A drone holds its height with a pressure sensor on its circuit board. Gusts from the rotors and light from outside disturb the reading, so the sensor needs a cover that still lets the slow change of air pressure through.

- The sensor is up to 3 mm square and 0.75 to 1 mm high.
- The shell's roof is 4.6 mm above the board.
- The cover stays with the shell when that is lifted off, and finds the sensor again when it is refitted, within 0.5 mm sideways.
- It must not load the sensor noticeably.
- 50,000 are needed a year.

Open-cell foam does both jobs: air seeps through it slowly, so pressure gets in while gusts are damped, and it shades the sensor.

The block is 5 mm thick. Above the sensor there are 3.6 to 3.85 mm, so a block of 4 mm would be squeezed by 0.15 to 0.4 mm, a tenth at most. That takes hardly any force, but it doesn't make sure of contact: 4 mm foam sheet varies by about 0.4 mm, and a block of 3.6 mm leaves a gap of 0.25 mm over the lowest sensor, which lets in gusts and light. Sheet of 5 mm, which may measure 4.5 to 5.5 mm, is squeezed by 0.65 to 1.9 mm, about a third at most, and soft foam, which gives some 5 kPa at that, presses on the sensor's 9 mm² with only 0.05 N. Where the sheet is thicker than 4.6 mm, the block also touches the board round the sensor, with less than 0.1 N. In plan it is 5 x 5 mm, which covers a 3 mm sensor with 1 mm to spare on each side, twice the permitted offset.

It is die-cut from sheet, the cheapest way to make a plain block, with 1 mm corners. Glued to the roof, it comes away with the shell and leaves the board free.

CAD program (build123d, mm):

```python
"""Barometer foam."""

from functools import cache
from build123d import *

DRAFT = 0.6
FOAM = (5, 5, 5)  # as cut; the roof squeezes it onto the sensor
FOAM_R = 1
ADD = Mode.ADD


def rectangle(plane, u0, u1, v0, v1, r=0):
    with BuildSketch(plane) as sketch:
        with Locations(((u0 + u1) / 2, (v0 + v1) / 2)):
            RectangleRounded(abs(u1 - u0), abs(v1 - v0), r) if r else Rectangle(abs(u1 - u0), abs(v1 - v0))
    return sketch.sketch


def level(z0, z1):
    """The sketch plane at z0 that faces z1, and the sign that y has on it."""
    way = 1 if z1 > z0 else -1
    return Plane((0, 0, z0), x_dir=(1, 0, 0), z_dir=(0, 0, way)), way


def pad(x0, x1, y0, y1, z0, z1, mode=ADD, r=0, draft=DRAFT):
    """A rib, pad or pocket that narrows from z0 to z1."""
    plane, way = level(z0, z1)
    extrude(rectangle(plane, x0, x1, way * y0, way * y1, r), abs(z1 - z0), taper=draft, mode=mode)


@cache
def make_barometer_foam():
    with BuildPart() as foam:
        pad(-FOAM[0] / 2, FOAM[0] / 2, -FOAM[1] / 2, FOAM[1] / 2, 0, FOAM[2], r=FOAM_R, draft=0)
    return foam.part


result = make_barometer_foam()
```
